A 6 W hand lamp needs a screen round its bulb that hides the light over at least half the circle and can be turned by a finger to aim the rest. Heights run from its seat, a narrow ring about 54 mm across on the lamp's body: the bulb's globe is 19 mm across, centred at 43.5 mm, and its holder is 24 mm across up to 12 mm. A guard of four straps surrounds it, 26 mm from the axis at 5 mm height and 19 mm at 45 mm, closing over the top at 57 mm, and sloping shoulders on the straps clamp the screen's rim at 54.2 mm diameter so that it stays where it is set; 10,000 are made a year.

The screen has to be round to turn, closed at the top, and clear of both bulb and straps. I draw it from 0.5 mm DC01 in three stages. The wall tapers by 8°, which helps the draw and follows the lean of the straps. The domed top is at 55.5 mm, 2 mm clear of the globe inside.

A flat flange 54.2 mm across lies on the seat. It is both the bearing on which the shade turns and the edge that the straps clamp.

The window is cut from the side after drawing, so that the cup draws evenly. It runs from 9 to 49 mm height and spans about 140°, which leaves about 220° screened. Its corners have a 6 mm radius. The outside is painted dull olive, and the inside pale to throw light back through the window.

The model, in CadQuery:

```python
"""Shade. Its flange lies on the seat, which is at z = 96 here, clamped there by the shoulders of the guard's straps, so it stays where it is turned."""

from math import cos, radians, sin
import cadquery as cq

BASE_D = 58
HEAD_Z = 96
SHADE_T, SHADE_Z, SHADE_R, SHADE_TAPER, FLANGE_D, FLANGE_R = 0.5, 151.5, 18.5, 8, 54.2, 1.5
WINDOW, WINDOW_R = [(8, 105), (5.5, 145)], 6  # the window's edge as (x, z)


def radial(center, radius, angle):
    return center[0] + radius * cos(radians(angle)), center[1] + radius * sin(radians(angle))


# the centres of the dome and of the bend into the flange, as (r, z)
lean = radians(SHADE_TAPER)
dome = (0, SHADE_Z - SHADE_R)
knee = radial(dome, SHADE_R - SHADE_T / 2, SHADE_TAPER)
wall = (knee[1] - HEAD_Z - SHADE_T / 2 - FLANGE_R * (1 - sin(lean))) / cos(lean)
bend = (knee[0] + wall * sin(lean) + FLANGE_R * cos(lean), HEAD_Z + SHADE_T / 2 + FLANGE_R)

middle = (SHADE_TAPER + 90) / 2  # halfway round both arcs
inner_r = SHADE_R - SHADE_T
tight_r, wide_r = FLANGE_R - SHADE_T / 2, FLANGE_R + SHADE_T / 2

# Sheet metal turned about z
shade = (
    cq.Workplane("XZ")
    .moveTo(0, SHADE_Z)
    .threePointArc(radial(dome, SHADE_R, middle), radial(dome, SHADE_R, SHADE_TAPER))
    .lineTo(*radial(bend, tight_r, 180 + SHADE_TAPER))
    .threePointArc(radial(bend, tight_r, 180 + middle), radial(bend, tight_r, 270))
    .lineTo(FLANGE_D / 2, HEAD_Z + SHADE_T)
    .lineTo(FLANGE_D / 2, HEAD_Z)
    .lineTo(*radial(bend, wide_r, 270))
    .threePointArc(radial(bend, wide_r, 180 + middle), radial(bend, wide_r, 180 + SHADE_TAPER))
    .lineTo(*radial(dome, inner_r, SHADE_TAPER))
    .threePointArc(radial(dome, inner_r, middle), (0, SHADE_Z - SHADE_T))
    .close()
    .revolve(360, (0, 0, 0), (0, 1, 0))
)

corners = [(BASE_D, z) for _, z in WINDOW] + WINDOW[::-1]
window = cq.Sketch().polygon(corners + corners[:1]).vertices().fillet(WINDOW_R)

result = shade.cut(cq.Workplane("XZ").placeSketch(window).extrude(BASE_D, both=True))
```
